The soft running surface of a mecanum wheel's roller, for smooth indoor floors.
- Core: PA6, a double cone 24.6 mm long, 6.6 mm across in the middle and 5.4 mm at the ends, with a bare thrust ring 0.3 mm long beyond each end. The rings must stay clean.
- Wheel: nine rollers, each at 45° to the axle, its middle 24.25 mm from the axle's line. Seen along the axle, their outlines should make one circle of 60 mm, so that the car rolls without bumping.
- The hub leaves a radius of 5 mm round the roller's ends.
- Load: 3.4 N rolling, 25 N standing for weeks.
- It must grip the floor and never turn on the core.
- 720,000 a year.

The circle fixes the shape. In the middle the radius is 30 − 24.25 = 5.75 mm. Toward the ends the slanted roller's axis moves away from the axle: 11.3 mm along, it is √(24.25² + 8²) = 25.5 mm off, which leaves 4.5 mm, measured on a slant. Square to the roller that comes to 8.7 mm across at the ends, inside the hub's room. 

I mould TPE of 80 Shore A straight over the core, in a grade that bonds to polyamide. The bond stops it turning; the double cone keys it lengthways. It is 2.4 mm thick in the middle and 1.65 mm at the ends, and stops short of the thrust rings.

The mould parts round the middle and leaves a bead there. I allow 0.3 mm of width and 0.06 mm of height, and set the arc that much lower, so the bead just reaches 11.5 mm. The end edges are rounded by 0.5 mm.

CAD program (build123d, mm):

```python
"""Roller tread."""

from build123d import *

ROLLER_D, ROLLER_END_D, ROLLER_L, ROLLER_EDGE = 11.5, 8.7, 24.6, 0.5  # the barrels' outlines make one circle
SEAM_W, SEAM_H = 0.3, 0.06  # parting bead round the tread
CORE_L, CORE_MID_D, CORE_END_D = 25.2, 6.6, 5.4
THRUST_D = 4  # the core's ends narrow to a small ring that bears on the hub
UP = (Align.CENTER, Align.CENTER, Align.MIN)


def core_outside():
    """A double cone, which keys the tread along its axis, with a thrust ring at each end."""
    with BuildPart() as cone:
        Cone(CORE_MID_D / 2, CORE_END_D / 2, ROLLER_L / 2, align=UP)
        with Locations((0, 0, ROLLER_L / 2)):
            Cone(CORE_END_D / 2, THRUST_D / 2, (CORE_L - ROLLER_L) / 2, align=UP)
        mirror(about=Plane.XY)
    return cone.part


with BuildPart() as tread:
    with BuildSketch(Plane.XZ) as profile:
        with BuildLine():
            ThreePointArc((ROLLER_END_D / 2, -ROLLER_L / 2), (ROLLER_D / 2 - SEAM_H, 0), (ROLLER_END_D / 2, ROLLER_L / 2))
            Polyline((ROLLER_END_D / 2, ROLLER_L / 2), (0, ROLLER_L / 2), (0, -ROLLER_L / 2), (ROLLER_END_D / 2, -ROLLER_L / 2))
        make_face()
        fillet(profile.vertices().group_by(Axis.X)[-1], ROLLER_EDGE)
    revolve(axis=Axis.Z)
    Cylinder(ROLLER_D / 2, SEAM_W)
    add(core_outside(), mode=Mode.SUBTRACT)

result = tread.part
```
